A nanopositioning stage, 200 a year, needs the body that guides a wide 30 N load 21 µm along x for 3.6 billion cycles, turning under 5 µrad, at 10 to 40 °C, within 70×45×15 mm. From the underside's centre, in mm, it takes M3 base screws at x −25 and 22, y ±14.5; on top M2 load screws at (±13, ±9), ø2 dowels at ±(9, 9) and an 11×10.6 lid at (−3.7, 6.5); below, M2 cover screws at (±14, ±15) and an earth screw at (22.25, −8.3). Along x at z 6.5 lie a 5×5 piezo stack, 25 long over R3 domes, its M10×0.5 screw with ø4.5 nose, a ø7 sensor ring clamped at x 28 and a ø6.4 target on a ø4 bush; M2×14 tie screws with ø5 disc springs pull 136 N each at y ±8.2, and an M5.5×0.5 ferrule enters at y 7.3.

Billions of cycles and a few µrad rule out anything that slides, so frame, platform and four leaves are one piece of 17-4PH. It is milled, aged and ground, and a wire then cuts the 0.3 mm slits straight through, each from a 0.9 mm start hole.

The leaves are 0.5 mm thick and 6.7 mm long. Over 21 µm they see 3Etδ/L² ≈ 137 MPa, or ±69 MPa. Over billions of cycles fatigue sets the limit, not the yield near 1,100 MPa: the aged steel bears about ±500 MPa polished and perhaps half that as wire-cut, still over three times what the plain leaves see. The tie screws' 2.5 mm holes pass through two of them and raise the stress there, at worst threefold: 3 × 69 = ±207 MPa, still under the wire-cut steel's ±250 MPa or so, but with little to spare.

The stack lies in a 9 mm wide pocket between two equal rails. Its diagonal is 7.1 mm, so it clears the walls however it is turned. A 118° cone in the pocket's end wall seats the front dome.

The platform stands 0.5 mm above the frame, to keep wide loads off it. Below, platform and leaves are relieved 0.3 mm from the cover's seat.

CAD program (build123d, mm):

```python
"""Body. Frame, four leaves and platform, in one piece."""

from math import radians, tan
from build123d import *

LENGTH, WIDTH, HEIGHT, FRAME_H, EDGE = 60, 40, 13.5, 13, 0.2
MOUNTS = [(x, y) for x in (-25, 22) for y in (-14.5, 14.5)]  # for ISO 4762 M3 screws
MOUNT_D, MOUNT_SINK, CBORE_D, CBORE_Z = 3.4, 4, 6.8, 8.3
LOAD_HOLES = [(x, y) for x in (-13, 13) for y in (-9, 9)]  # ISO metric M2
M2 = 2
M2_CORE = 1.6
M2_SINK = 2.5
LOAD_THREAD, RUN_OUT = 4.2, 0.7  # depth of the tap's tip, 1 past the full thread, and core hole beyond it
DOWELS, DOWEL_D, DOWEL_DEPTH = [(-9, -9), (9, 9)], 2, 3  # 2 H7, for ISO 2338 pins
DOWEL_CORE = 1.9
POINT = 118  # drill points and cone seats
SLIT, LEAF, START_D = 0.3, 0.5, 0.9
INNER_X, SIDE_Y, ANCHOR_Y, LEAF_Y = 16, 12.2, 2.1, 8.5
OUTER_X = INNER_X + LEAF + SLIT
OUTER_START_X, INNER_START_X = -18, 15
SLITS = [
    *[[(s * INNER_START_X, -LEAF_Y), (s * INNER_X, -LEAF_Y), (s * INNER_X, LEAF_Y)] for s in (-1, 1)],
    *[[(OUTER_START_X, s * ANCHOR_Y), (-OUTER_X, s * ANCHOR_Y), (-OUTER_X, s * SIDE_Y), (OUTER_X, s * SIDE_Y),
       (OUTER_X, s * ANCHOR_Y)] for s in (-1, 1)],
]
LID_X = -3.7
LID_Y = 6.5
LID_L = 11
LID_W = 10.6
LID_PLAY = 0.2
AXIS_Z = 6.5
BORE_D = 10
BORE_DEPTH = 10
NOSE_HOLE = 5
SEAT_D = 3.6
SEAT_X = 10.5
SEAT_DEPTH = SEAT_D / 2 / tan(radians(POINT / 2))
TIE_Y, SPRING_BORE = 8.2, 5.2
SPRING_DEPTH = 12
PASS_D = 2.5
TIE_THREAD_X = -14.4
TIE_THREAD = 5
GUARD_D = 7
GUARD_L = 8.8
BUSH_D = 4
BUSH_L = 2.5
BOND = 0.05  # thickness of the epoxy round the target's bush
BUSH_HOLE = BUSH_D + 2 * BOND
BUSH_X = INNER_X - SLIT / 2 - BUSH_L
SET_SCREW_X = 28
CABLE_Y = 7.3
PORT_D = 5.5
PORT_L = 6
COVER_Z = 1
COVER_THREAD = 5.2
COVER_SCREWS = [(x, y) for x in (-14, 14) for y in (-15, 15)]
EARTH = (22.25, -8.3)
EARTH_Z = 4
NOTCH = (LID_X - LID_L / 2 - LID_PLAY, LID_Y - LID_W / 2 - LID_PLAY, LID_X + LID_L / 2 + LID_PLAY, SIDE_Y + 2, 1.2, FRAME_H)
STACK_WINDOW = (LID_X - 4, 2.2, LID_X + 4, 4.6, 1.1, 9.8)  # for the shim that keeps the stack square
RECESS = [(-19, -18.2, 19, 18.2, 3.5, COVER_Z), (10, -11.8, 26.2, 11.8, 3.5, COVER_Z)]
RELIEF = (-17.4, -13.4, 17.4, 13.4, 3.2, COVER_Z + 0.3)  # keeps platform and leaves off the cover
POCKETS = {  # in the underside
    "stack pocket": (-15, -4.5, SEAT_X, 4.5, 2.2, 10.3),  # between two equal rails; clears the stack however it is turned
    "sensor bay": (18.5, -5.3, 25, 5.3, 2.2, 10.3),
    "earth pocket": (19.5, -10.8, 25, 0, 2.2, EARTH_Z),
    "junction pocket": (19.5, 0, LENGTH / 2 - PORT_L, 10.5, 2.2, 9.5),
}
LEAD_GROOVE = (SEAT_X - 2, -1.2, 20.5, 1.2, 1.1, 2.6)  # under the anchor, clear of the leaves
UP = (Align.CENTER, Align.CENTER, Align.MIN)
DOWN = (Align.CENTER, Align.CENTER, Align.MAX)


def point_length(d):
    return d / 2 / tan(radians(POINT / 2))


def turned(*profile):
    """A solid of revolution about z from (radius, z) corners."""
    with BuildPart() as solid:
        with BuildSketch(Plane.XZ):
            Polygon(*profile, align=None)
        revolve(axis=Axis.Z)
    return solid.part


def blind_hole(d, depth, core, sink=0):
    """A tapped or reamed hole below z = 0, with the drilled core that runs on beyond it."""
    mouth = [(sink / 2, 0), (d / 2, (d - sink) / 2)] if sink else [(d / 2, 0)]
    end = -depth - RUN_OUT
    return turned((0, 0), *mouth, (d / 2, -depth), (core / 2, -depth), (core / 2, end), (0, end - point_length(core)))


def outline(*pockets, inset=0):
    with BuildSketch() as sketch:
        for x0, y0, x1, y1, r, _ in pockets:
            with Locations(((x0 + x1) / 2, (y0 + y1) / 2)):
                RectangleRounded(x1 - x0 - 2 * inset, y1 - y0 - 2 * inset, r - inset)
    return sketch.sketch


def end_plane(x, y, way):
    return Plane((x, y, AXIS_Z), z_dir=(way, 0, 0))


with BuildPart() as body:
    Box(LENGTH, WIDTH, FRAME_H, align=UP)
    chamfer(body.edges(), EDGE)
    Box(2 * INNER_X, 2 * SIDE_Y, HEIGHT, align=UP)
    for pockets, way in (((NOTCH, STACK_WINDOW), 1), ((*RECESS, RELIEF, *POCKETS.values(), LEAD_GROOVE), -1)):
        for pocket in pockets:
            with BuildSketch(Plane.XY.offset(pocket[-1])):
                add(outline(pocket))
            extrude(amount=way * HEIGHT, mode=Mode.SUBTRACT)

    # Holes for the base, the load, the cover and the screen's tag
    with Locations(Plane.XY.offset(CBORE_Z)), Locations(*MOUNTS):
        Cylinder(CBORE_D / 2, HEIGHT, align=UP, mode=Mode.SUBTRACT)
        CounterSinkHole(MOUNT_D / 2, MOUNT_SINK / 2, counter_sink_angle=90)
    with Locations(*[(x, y, HEIGHT) for x, y in LOAD_HOLES]):
        add(blind_hole(M2, LOAD_THREAD, M2_CORE, M2_SINK), mode=Mode.SUBTRACT)
    with Locations(*[(x, y, HEIGHT) for x, y in DOWELS]):
        add(blind_hole(DOWEL_D, DOWEL_DEPTH, DOWEL_CORE), mode=Mode.SUBTRACT)
    with Locations(*[(x, y, COVER_Z) for x, y in COVER_SCREWS], (*EARTH, EARTH_Z)):
        add(blind_hole(M2, COVER_THREAD, M2_CORE), rotation=(180, 0, 0), mode=Mode.SUBTRACT)

    # Preload screw's bore, and the stack's seat in line with it
    with Locations(end_plane(-LENGTH / 2, 0, -1)):
        CounterBoreHole(NOSE_HOLE / 2, BORE_D / 2, BORE_DEPTH, LENGTH / 2)
    with Locations(end_plane(SEAT_X + SEAT_DEPTH, 0, 1)):
        Cone(NOSE_HOLE / 2, 0, point_length(NOSE_HOLE), align=DOWN, mode=Mode.SUBTRACT)

    # Spring bores in the frame, tie screw threads in the platform
    for y in (-TIE_Y, TIE_Y):
        with Locations(end_plane(-LENGTH / 2, y, -1)):
            CounterBoreHole(PASS_D / 2, SPRING_BORE / 2, SPRING_DEPTH, LENGTH / 2 + TIE_THREAD_X)
        with Locations(end_plane(TIE_THREAD_X, y, -1)):
            add(blind_hole(M2, TIE_THREAD, M2_CORE), mode=Mode.SUBTRACT)

    # The guard ring's bore, 7 H7, with its set screw, and the target's seat in line with it
    with Locations(end_plane(LENGTH / 2, 0, 1)):
        CounterBoreHole(BUSH_HOLE / 2, GUARD_D / 2, GUARD_L, LENGTH / 2 - BUSH_X)
    with Locations((SET_SCREW_X, 0)):
        Cylinder(M2 / 2, AXIS_Z, align=UP, mode=Mode.SUBTRACT)

    # Cable port
    with Locations(end_plane(LENGTH / 2, CABLE_Y, 1)):
        Hole(PORT_D / 2, PORT_L + 2)

    with BuildSketch():
        for path in SLITS:
            with Locations(path[0]):
                Circle(START_D / 2)
            for a, b in zip(path, path[1:]):
                SlotCenterPoint((Vector(a) + Vector(b)) / 2, b, SLIT)
    extrude(amount=HEIGHT, mode=Mode.SUBTRACT)

result = body.part
```
